A clean-room robot's base needs one removable cover round its left, rear and right sides. 300 a year. Datum: column axis, underside of the foot plate; x right, y rearward, z up, in mm.

- Foot plate, 20 thick: edges at x = -155 and 159, y = 71. M4 threads in its edges at z = 10: left at y = -85 and 30; rear at x = -146, 0 and 146.
- Two ears of the plate pass out behind at |x| = 60 to 130, with 6.5 corner radii.
- A top plate lies on the cover at z = 647, its edges at x = 160 and y = 72. Six M4 screws come down at x = ±62, ±97, ±132, y = 55.
- Left neighbour: outside x = -155, ends at y = -98. Right neighbour: outside x = 140, ends at y = -57.4.
- A fixed connector panel fills the right side from y = -57 to 63, up to z = 176.
- A 120 mm fan mounts outside left at y = 0, z = 82, with M4 holes 105 apart. Its lead needs an 8 mm hole at y = -72, z = 36.

Three walls in one bent sheet leave no seam at the rear corners. I use 1 mm stainless 304, which needs no paint in a clean room. It is laser-cut and bent: the small return first, then the sides, then the top tabs.

The left wall laps its neighbour by 6 mm. On the right, the return closes the 20 mm step to the narrower cover. Two tabs at the top rear carry the top plate's six screws. One millimetre holds barely one and a half turns of M4, so the tabs and the fan's corners have 5.4 mm holes for clinch nuts. Reliefs beside each tab keep the bend from tearing the wall.

The skirt's holes are 5 mm, which gives an M4 screw 0.5 mm each way for bending error. Cut-outs clear the connector panel's rear and top edges, and the tops of the ears, by 0.4 mm. They are 7 mm wider than each ear on both sides, to pass its corner radius. The fan draws the base's air out through a 114 mm opening.

CAD program (OpenSCAD, mm):

```openscad
// Rear cover.

$fn = 96;

CLINCH_HOLE = 5.4; // self-clinching nut M4
COVER_HOLE = 5; // M4 through a bent cover
FOOT_T = 20;
REAR = 72;
// outsides of the bright covers
LEFT = -156;
RIGHT = 140;
BULGE = 160;
// where the rear cover ends, left and right
STEP_Y = -104;
BULGE_Y = -57;
FRAME_TOP = 641;
TOP_T = 6;
BASE_TOP = FRAME_TOP + TOP_T;
SHEET = 1;
BEND_R = 1;
EARS = [60, 130]; // x from, x to: they bring the rear bolts out from under the cover
TOP_REAR_SCREWS = [for (x = [62, 97, 132], s = [-1, 1]) [s * x, 55]];
// the rear cover's tabs under the bright plate
TAB_X = [54, 139];
TAB_Y = 46;
SKIRT_Z = 10; // the rear cover laps the foot and is screwed to its edges
SKIRT_LEFT = [-85, 30];
SKIRT_REAR = [-146, 0, 146];
CONNECTOR_END = 63;
CONNECTOR_TOP = 176;
FAN = 120;
FAN_HOLES = 105;
FAN_Z = 82;
FAN_LEAD = [-72, 36, 8]; // y, z and diameter of its grommet's hole
COVER_PLAY = 0.4;

h = SHEET / 2;
bend = BEND_R + SHEET;
eps = 0.01;

function along(a, b) = (b - a) / norm(b - a);
function left_of(u) = [-u.y, u.x];
function reversed(list) = [for (i = [len(list) - 1 : -1 : 0]) list[i]];

// One side of a bent sheet with square bends, at distance d to the left of its middle line.
function sheet_side(points, d) =
    let (n = len(points), r = BEND_R + h)
    concat(
        [points[0] + d * left_of(along(points[0], points[1]))],
        [for (i = [1 : n - 2])
            let (
                u = along(points[i - 1], points[i]),
                v = along(points[i], points[i + 1]),
                turn = u.x * v.y - u.y * v.x,
                centre = points[i] + r * (v - u)
            )
            for (k = [0 : 24])
                centre + (r - turn * d) * (sin(k * 90 / 24) * u - cos(k * 90 / 24) * v)],
        [points[n - 1] + d * left_of(along(points[n - 2], points[n - 1]))]
    );

// The section of a bent sheet along its middle line.
module folded(points) {
    polygon(concat(sheet_side(points, h), reversed(sheet_side(points, -h))));
}

module block(x0, x1, y0, y1, z0, z1) {
    translate([x0, y0, z0]) cube([x1 - x0, y1 - y0, z1 - z0]);
}

// A hole through the sheet, down from its outer face.
module hole(d) {
    translate([0, 0, -SHEET - eps]) cylinder(d = d, h = SHEET + 2 * eps);
}

module left_hole(y, z, d) {
    translate([LEFT, y, z]) rotate([0, -90, 0]) hole(d);
}

module rear_hole(x, z, d) {
    translate([x, REAR, z]) rotate([-90, 0, 0]) hole(d);
}

module wrap() {
    translate([0, 0, 2])
        linear_extrude(BASE_TOP - 2)
            folded([
                [LEFT + h, STEP_Y],
                [LEFT + h, REAR - h],
                [BULGE - h, REAR - h],
                [BULGE - h, BULGE_Y + h],
                [RIGHT, BULGE_Y + h]
            ]);
}

module tab() {
    translate([TAB_X[0], 0, 0])
        rotate([90, 0, 90])
            linear_extrude(TAB_X[1] - TAB_X[0])
                folded([
                    [REAR - h, BASE_TOP - 2 * bend - eps],
                    [REAR - h, BASE_TOP - h],
                    [TAB_Y, BASE_TOP - h]
                ]);
}

difference() {
    union() {
        difference() {
            wrap();
            // clears the connector panel
            block(RIGHT - eps, BULGE + eps, BULGE_Y - eps, CONNECTOR_END + COVER_PLAY,
                  0, CONNECTOR_TOP + COVER_PLAY);
            for (side = [0, 1]) mirror([side, 0, 0]) {
                // clears the foot's ear
                block(EARS[0] - 7, EARS[1] + 7, REAR - SHEET - eps, REAR + eps,
                      0, FOOT_T + COVER_PLAY);
                // bend reliefs
                block(TAB_X[0] - 1.5, TAB_X[1] + 1.5, REAR - SHEET - eps, REAR + eps,
                      BASE_TOP - 2 * bend, BASE_TOP + eps);
            }
        }
        for (side = [0, 1]) mirror([side, 0, 0]) tab();
    }

    for (p = TOP_REAR_SCREWS) translate([p.x, p.y, BASE_TOP]) hole(CLINCH_HOLE);

    for (y = SKIRT_LEFT) left_hole(y, SKIRT_Z, COVER_HOLE);
    for (x = SKIRT_REAR) rear_hole(x, SKIRT_Z, COVER_HOLE);

    left_hole(0, FAN_Z, FAN - 6, $fn = 192);
    for (i = [-1, 1], j = [-1, 1])
        left_hole(i * FAN_HOLES / 2, FAN_Z + j * FAN_HOLES / 2, CLINCH_HOLE);
    left_hole(FAN_LEAD[0], FAN_LEAD[1], FAN_LEAD[2]);
}
```
